Cables pass down through the middle of an oil-filled gear housing at a robot's wrist. Design the piece that keeps oil and cables apart; it stands still with the housing.

Measure downward from the housing's top face. The housing has a 73 mm counterbore 4 deep, then a 64 mm bore down to 24, with a 0.8 mm lead-in at its mouth. A gear turns round your part at up to 1,330 rpm on a 60 × 78 × 10 bearing whose top is at 27, and that bearing must not creep upward. Below it the gear's bore is 62 mm. A 60 mm shaft seal, in a carrier that turns at up to 40 rpm, runs on your part from 125 to 132. The next piece begins at 135. Leave at least 50 mm clear inside. 400 a year, up to 55 °C outside.

Everything here is round and shares one axis, so the piece is turned from heavy S355 tube and ground where it locates and seals.

From the top, a 72 mm collar, 4 mm thick, fills the depth of the counterbore and sets the height. Below it the seat is 64.09 mm, a press fit in the 64 bore. A groove 4 mm wide and 59.2 mm across lies in this seat. It leaves 2.4 mm for a 3 mm O-ring, a squeeze of one fifth, which closes the upper way out for the oil.

The seat ends at 26.7. That shoulder stands 0.3 mm above the gear's bearing and stops it from rising.

The rest is 59.98 mm across, so the bearing slides on and the seal gets its ground track. The tube ends at 134, past the seal and 1 mm short of the next piece. The bore is 52 mm, which leaves a 4 mm wall.

The part in FreeCAD (millimetres):

```python
"""A6 cable tube, drawn upside down: z = 0 is the housing's top face, and z counts downward from it."""

import FreeCAD as App
import Part
from FreeCAD import Vector

TUBE, STACK, OUT = 60, 90, 45
SHAFT_LENGTH = 40
STAGE_WIDTH = 12
LEAD_IN = 0.8
PRESS = 0.09


def stepped(z, *steps, chamfers=(0.5, 0.5)):
    """A profile from z through steps (diameter, length), with a chamfer at each end; negative in a bore."""
    points = []
    for d, length in steps:
        points += [(d / 2, z), (d / 2, z + length)]
        z += length
    (r0, z0), (r1, z1), (c0, c1) = points[0], points[-1], chamfers
    return [(r0 - c0, z0), (r0, z0 + abs(c0)), *points[1:-1], (r1, z1 - abs(c1)), (r1 - c1, z1)]


def bored(z, *steps):
    return stepped(z, *steps, chamfers=(-LEAD_IN, -LEAD_IN))


def grooved(profile, *grooves):
    """The profile with grooves cut into its straight stretches."""
    for z, width, d in grooves:
        k = next(k for k, (_, height) in enumerate(profile) if height > z)
        r = profile[k][0]
        profile = [*profile[:k], (r, z), (d / 2, z), (d / 2, z + width), (r, z + width), *profile[k:]]
    return profile


def tube_profile():
    """It carries the upper bearing of the centre gear, and its shoulder keeps that from rising."""
    wheel_level = SHAFT_LENGTH - STACK - STAGE_WIDTH - 1
    length, shoulder = STACK + OUT - 1, STACK + wheel_level - 0.3
    outside = stepped(0, (TUBE + 12, 4), (TUBE + 4 + PRESS, shoulder - 4), (TUBE - 0.02, length - shoulder), chamfers=(0.5, 1))
    tube_groove = (9, 4, TUBE - 0.8)
    return grooved(outside, tube_groove), bored(0, (TUBE - 8, length))


def turned(profile):
    """A body of revolution from corners (radius, z)."""
    points = [Vector(r, 0, z) for r, z in profile]
    face = Part.Face(Part.makePolygon(points + points[:1]))
    return face.revolve(Vector(0, 0, 0), Vector(0, 0, 1), 360)


outside, inside = tube_profile()
result = turned(outside + inside[::-1])
Part.show(result)
```
